Inside a telescopic drying rail, the buried end of the inner tube needs a fitting that does three jobs: it bears on the outer tube, gives enough friction to hold the width, and stops the tubes from pulling apart.

Datum is the inner tube's end. That tube has a 9.4 mm bore and can be rolled inward 0.45 mm deep, at 5 mm radius, centred 4 mm inside the end. The outer tube's bore is 11.4 mm, bare steel. At full draw, a rolled bead narrows it to 10.5 mm and must catch this fitting. When the rail is shut there are 16 mm free beyond the datum.

Stroke is 454 mm. Side load is 14 N in use, 75 N in abuse. Eleven rails move together, and the user should feel no more than 60 N in all. Annual need: 1.1 million.

Friction must be small and steady, while the stop must be rigid, so I keep the two apart on one acetal moulding.

The shank is 8 mm long with a groove 3.9 mm wide, into which the inner tube's end is crimped. Next comes an unslit collar, 11.1 mm across and 3 mm long. It runs free in the 11.4 mm bore but can't pass the 10.5 mm bead.

Beyond the collar, two crossed slits leave four spring fingers 12 mm long. With no side load, only the pads near their tips touch the bore. They stand 0.2 mm into it on each side, so the fingers stay lightly sprung and take up the play. Together they give way sideways at about 27 N per mm, so some 4 N closes the collar's gap of 0.15 mm. The collar then bears on the bore as well, and takes the rest of the 14 N in use or the 75 N in abuse. The drag of each rail is still to be tested; it has to stay below about 5 N.

The whole part reaches 15 mm past the tube's end, within the 16 mm available. It is hollow, with walls of about 1.4 mm, and a single slide in the mould forms bore and slits.

The part in FreeCAD (millimetres):

```python
"""Slider. Its shank is crimped into the inner rail, its collar is the pull-out stop, and with no side load only the pads of its fingers rub in the outer rail."""

from math import radians, tan
import FreeCAD as App
import Part
from FreeCAD import Vector

NUT_L = 8
NUT_PLAY = 0.1
OUTER_D = 12
INNER_D = 10
RAIL_WALL = 0.3
BEAD_DEEP = 0.45
GROOVE_W = 3.9
DRAFT = 0.5
LEAD = 0.4
SLIDER_D, SLIDER_L, SLIDER_WALL = 11.1, 15, 1.4
COLLAR, SLIT, PAD, PRELOAD = 3, 1.4, 3, 0.2  # the slider's stop collar and four spring fingers
TAPER = tan(radians(DRAFT))
OUTER_BORE, INNER_BORE = OUTER_D - 2 * RAIL_WALL, INNER_D - 2 * RAIL_WALL
CRIMP_AT = NUT_L / 2


def crimp_shank(bore):
    """The skin of what is crimped into a rail, as (r, z) from the rail's end inward: a groove and a lead-in."""
    skin, root = (bore - NUT_PLAY) / 2, bore / 2 - BEAD_DEEP
    near, far = CRIMP_AT - GROOVE_W / 2, CRIMP_AT + GROOVE_W / 2
    return [(skin, 0), (skin, near), (root, near), (root, far), (skin, far), (skin, NUT_L - LEAD), (skin - LEAD, NUT_L)]


CREST_R = OUTER_BORE / 2 + PRELOAD
SLIDER_SKIN = [(SLIDER_D / 2, 0), (SLIDER_D / 2, SLIDER_L - PAD), (CREST_R, SLIDER_L - PAD / 2), (SLIDER_D / 2, SLIDER_L)]

bore, core = SLIDER_D / 2 - SLIDER_WALL, INNER_BORE / 2 - BEAD_DEEP - SLIDER_WALL
profile = (
    [(r, -z) for r, z in reversed(crimp_shank(INNER_BORE))] + SLIDER_SKIN
    + [(bore + SLIDER_L * TAPER, SLIDER_L), (bore, COLLAR), (core + NUT_L * TAPER, 0), (core, -NUT_L)]
)
points = [Vector(r, 0, z) for r, z in profile]
slider = Part.Face(Part.makePolygon(points + points[:1])).revolve(Vector(0, 0, 0), Vector(0, 0, 1), 360)

top, floor = SLIT / 2, SLIT / 2 - (SLIDER_L - COLLAR) * TAPER
points = [Vector(-OUTER_D, y, z) for y, z in [(-floor, COLLAR), (floor, COLLAR), (top, SLIDER_L), (-top, SLIDER_L)]]
slit = Part.Face(Part.makePolygon(points + points[:1])).extrude(Vector(2 * OUTER_D, 0, 0))

result = slider.cut(slit).cut(slit.rotated(Vector(0, 0, 0), Vector(0, 0, 1), 90)).removeSplitter()
Part.show(result)
```
